The spool winds in a badge reel's cord: 0.6 mm braid, 700 mm of travel. Measure from its axis, with z = 0 in the cord's plane.

It turns on a fixed 4.4 mm post behind. The case floor is at z = -4, the cover at z = 4.8, and the case wall is 29.3 mm across at the back and 29.6 at the front. A separate lid, 0.8 mm thick and 23.08 mm across, sits in the spool from z = 3.6 and carries the front bearing.

A spiral spring works inside: strip 6 mm wide, between z = -2.55 and 3.45, with its outer coil at a radius of up to 9.6 mm. Its end is a hook for a pillar 0.8 mm thick and 3.4 mm long. The spring gives up to 11 N mm.

The cord ends in a 1.7 mm knot that must hold 30 N and never touch the spring. The cord must not slip between spool and case. 20,000 a year, indoors.

Acetal slides well on a plastic post without grease, and at this volume a mould pays. Two slides form the groove and the cord hole; the spring's room is drawn along the axis.

The drum is 24.6 mm across, so one turn takes 79 mm of cord. The travel needs 8.8 turns, or 5.3 mm side by side, and the groove is 5.4 mm wide: little more than one layer, and a nearly constant winding radius. The cord starts at mid-groove, so some turns cross; the flanges stand at least 2 mm above the drum, which is room for three layers. They run 0.3 mm from the case wall, half the cord's thickness, so the cord cannot get past.

Inside, twelve ribs reach inward to a radius of 9.6 mm. They carry the lid and keep the coils off the knot, which lies between two of them behind a 1 mm hole. At 30 N the knot presses on the hole's edge with about 20 MPa. The pillar stands in the opposite gap.

The rear bore is 4.6 mm, with a low hub 0.2 mm high as the only face that can rub on the floor.

The part in CadQuery (millimetres):

```python
"""Spool."""

from math import radians, tan
import cadquery as cq

FLANGE_R, FLANGE_T, GROOVE_W, FLARE, DRUM_R, DRUM_T, LID_T = 14.45, 0.9, 5.4, 0.1, 12.3, 0.8, 0.8
SPOOL_Z, ROOM_R, HUB_W, HUB_H = GROOVE_W / 2 + FLANGE_T, DRUM_R - DRUM_T, 0.7, 0.2
CAVITY_R, RIBS, RIB_T, PILLAR_L, PILLAR_T, CORD_HOLE = 9.6, 12, 0.9, 3.4, 0.8, 1  # the ribs keep the spring off the knot
DRAFT = 1
ROOT_R = 0.3
FIT = 0.05
PLAY = 0.2
POST_D = 4.4


def turned(*corners):
    """A round solid from the corners (r, z) of its section; a third number rounds that corner."""
    points = [c[:2] for c in corners]
    section = cq.Sketch().polygon(points + points[:1])
    for r, z, radius in (c for c in corners if len(c) == 3):
        section.vertices(cq.selectors.NearestToPointSelector((r, z, 0))).fillet(radius).reset()
    return cq.Workplane("XZ").placeSketch(section).revolve(360, (0, 0, 0), (0, 1, 0))


def lean(height):
    return height * tan(radians(DRAFT))


def spool_room():
    """The spring's room, and over it the lid's seat."""
    return turned((0, -GROOVE_W / 2), (ROOM_R - lean(SPOOL_Z + GROOVE_W / 2), -GROOVE_W / 2, ROOT_R), (ROOM_R, SPOOL_Z),
                  (ROOM_R, SPOOL_Z + LID_T), (0, SPOOL_Z + LID_T))


half, bore, rear = GROOVE_W / 2, (POST_D + PLAY) / 2, FLANGE_R - lean(2 * SPOOL_Z - FLANGE_T)

# hub, disc, drum and front flange; both flanges run 0.3 from the shell's drafted wall
spool = turned((bore, -SPOOL_Z - HUB_H, ROOT_R), (bore + HUB_W, -SPOOL_Z - HUB_H), (bore + HUB_W + HUB_H, -SPOOL_Z), (rear, -SPOOL_Z),
               (rear, -half - FLARE), (DRUM_R, -half, ROOT_R), (DRUM_R, half, ROOT_R), (FLANGE_R, half + FLARE),
               (FLANGE_R, SPOOL_Z), (DRUM_R, SPOOL_Z, ROOT_R), (DRUM_R, SPOOL_Z + LID_T), (bore, SPOOL_Z + LID_T))
spool = spool.cut(spool_room())

# ribs that carry the lid; the pillar for the spring's hook and the cord's knot lie between them, inside the unbroken drum
floor = cq.Workplane("XY", origin=(0, 0, -half))
ribs = (
    floor.polarArray((CAVITY_R + DRUM_R - FIT) / 2, 180 / RIBS, 360, RIBS)
    .slot2D(DRUM_R - FIT - CAVITY_R, RIB_T)
    .extrude(SPOOL_Z + half, taper=DRAFT / 2)
)
pillar = (
    floor.pushPoints([(CAVITY_R + PILLAR_T / 2, 0)])
    .slot2D(PILLAR_L, PILLAR_T, 90)
    .extrude(SPOOL_Z + half, taper=DRAFT / 2)
)
cord_hole = cq.Workplane("YZ").circle(CORD_HOLE / 2).extrude(-FLANGE_R)

result = spool.union(ribs).union(pillar).cut(cord_hole)
```
